A slim air cylinder needs its piston, 1,200 a year. Datum: the piston's rear face, on the axis.
- Bore 20 × 44.5 mm with round ends. At the rear end of the piston's stroke, the rear cover's spigot is 1 mm behind the datum, and the two spigots are 34.5 mm apart. The stroke is 12 mm forward, onto pads 1 mm proud of the front spigot.
- Two lip seals, 3.2 mm long, in grooves 2.6 mm deep from the bore wall, facing apart.
- A guide strip 5.6 × 1.5 mm.
- Two magnets, 4 × 3 mm, read from the bore's round ends.
- Front rod: 12 mm, with flats 9.9 mm across and a 9 mm pilot 9 mm long, which carries an O-ring. Rear rod: 9.9 mm, with flats 8 mm across. Neither may turn. One M4 screw, through the rear rod into the front one, clamps the piston between them.
- Air at 0.8 MPa on either side; pull 553 N.

Length comes from the room: 34.5 less 12 of stroke, 1 behind and 1 for the pads leaves 20.5 mm. That is enough for two seals with the guide strip between them.

6061 flat bar is light and mills easily, and the strip keeps the aluminium off the bore, so the body can stand 0.25 mm clear all round. A slot cutter makes the three grooves. The seals' grooves are 3.8 mm wide behind 2 mm lands.

Each rod sits in a pocket 2.5 mm deep that holds its flats, so the oval piston keeps both from turning. The front one goes on into a 9 mm seat, where its O-ring keeps the air from the screw's hole. Between the seat and the rear pocket stands a 6 mm web with a 4.3 mm hole, on which the rear rod bears.

The magnets' pockets open into the floor of the strip's groove, one up and one down. The strip then covers the magnets. The pockets are 3.4 mm deep at the crown of the round floor, because the floor falls 0.24 mm by the magnet's rim. In pockets of 3.1 mm the rim would stand up to 0.14 mm out and press the strip, with its 0.04 mm of play, against the bore; at 3.4 mm it lies 0.16 mm under the floor.

The model, in CadQuery:

```python
"""Piston."""

import cadquery as cq

BARREL_L = 44.5
EDGE = 0.4
RUN = 0.04  # the guide strip's play to the bore, on each side
BORE_T = 20
BORE_W = 44.5
STROKE = 12
TAIL_D = 10
SPIGOT_L = 5
OVERTRAVEL = 1  # at the rear end of its stroke the piston is still this far off the rear cover's spigot
BUMPER_L = 3
BUMPER_POCKET_DEPTH = 2
BUMPER_PROUD = BUMPER_L - BUMPER_POCKET_DEPTH
PISTON_L = BARREL_L - 2 * SPIGOT_L - OVERTRAVEL - BUMPER_PROUD - STROKE
PISTON_PLAY, PISTON_LAND = 0.25, 2
SEAL_GROOVE_W, SEAL_GROOVE_DEPTH = 3.8, 2.6
SEAL_GROOVES = [-PISTON_LAND - SEAL_GROOVE_W / 2, PISTON_LAND + SEAL_GROOVE_W / 2 - PISTON_L]
BAND_T = 1.5
BAND_GROOVE_W = 5.9
MAGNET_D, MAGNET_L = 4, 3
MAGNET_POCKET_D = MAGNET_D + 0.1
MAGNET_POCKET_DEPTH = MAGNET_L + 0.4  # from the crown of the groove's round floor, which falls 0.24 by the magnet's rim
KEY_W, KEY_L, KEY_DEPTH, KEY_R = 10, 15, 2.5, 3.3
JOURNAL_D = TAIL_D - 0.1  # the tail rod's play takes up what the covers are out of line
TAIL_KEY_W, TAIL_KEY_R = 8.1, 2.05
ROD_SEAT_D, ROD_SEAT_DEPTH, ROD_SEAT_CHAMFER = 9, 9.5, 0.4
M4_CLEAR = 4.3
KEY_PLAY = 0.1


def oval_groove(x, width, depth):
    """What a groove round an oval takes away; its depth counts from the bore."""
    return (
        cq.Workplane("YZ", origin=(x - width / 2, 0, 0))
        .slot2D(BORE_W, BORE_T, 90)
        .slot2D(BORE_W - 2 * depth, BORE_T - 2 * depth, 90)
        .extrude(width)
    )


piston = (
    cq.Workplane("YZ")
    .slot2D(BORE_W - 2 * PISTON_PLAY, BORE_T - 2 * PISTON_PLAY, 90)
    .extrude(-PISTON_L)
    .faces("|X")
    .edges()
    .chamfer(EDGE)
)
for x in SEAL_GROOVES:
    piston = piston.cut(oval_groove(x, SEAL_GROOVE_W, SEAL_GROOVE_DEPTH))
piston = piston.cut(oval_groove(-PISTON_L / 2, BAND_GROOVE_W, BAND_T + RUN))

key = (
    cq.Workplane("YZ", origin=(-PISTON_L, 0, 0))
    .rect(KEY_W, KEY_L)
    .extrude(KEY_DEPTH)
    .edges("|X")
    .fillet(KEY_R)
)
rod_seat = (
    cq.Workplane("XY", origin=(KEY_DEPTH - PISTON_L, 0, 0))
    .polyline([
        (0, 0),
        (0, ROD_SEAT_D / 2 + ROD_SEAT_CHAMFER),
        (ROD_SEAT_CHAMFER, ROD_SEAT_D / 2),
        (ROD_SEAT_DEPTH, ROD_SEAT_D / 2),
        (ROD_SEAT_DEPTH, 0),
    ])
    .close()
    .revolve(360, (0, 0, 0), (1, 0, 0))
)
tail_key = (
    cq.Workplane("YZ")
    .rect(TAIL_KEY_W, JOURNAL_D + KEY_PLAY)
    .extrude(-KEY_DEPTH)
    .edges("|X")
    .fillet(TAIL_KEY_R)
)
screw_hole = cq.Workplane("YZ").circle(M4_CLEAR / 2).extrude(-PISTON_L)
piston = piston.cut(key).cut(rod_seat).cut(tail_key).cut(screw_hole)

magnet_pocket = (
    cq.Workplane("XY", origin=(-PISTON_L / 2, 0, BORE_W / 2 - BAND_T - RUN))
    .circle(MAGNET_POCKET_D / 2)
    .extrude(-MAGNET_POCKET_DEPTH)
)
piston = piston.cut(magnet_pocket).cut(magnet_pocket.mirror("XY"))

result = piston
```
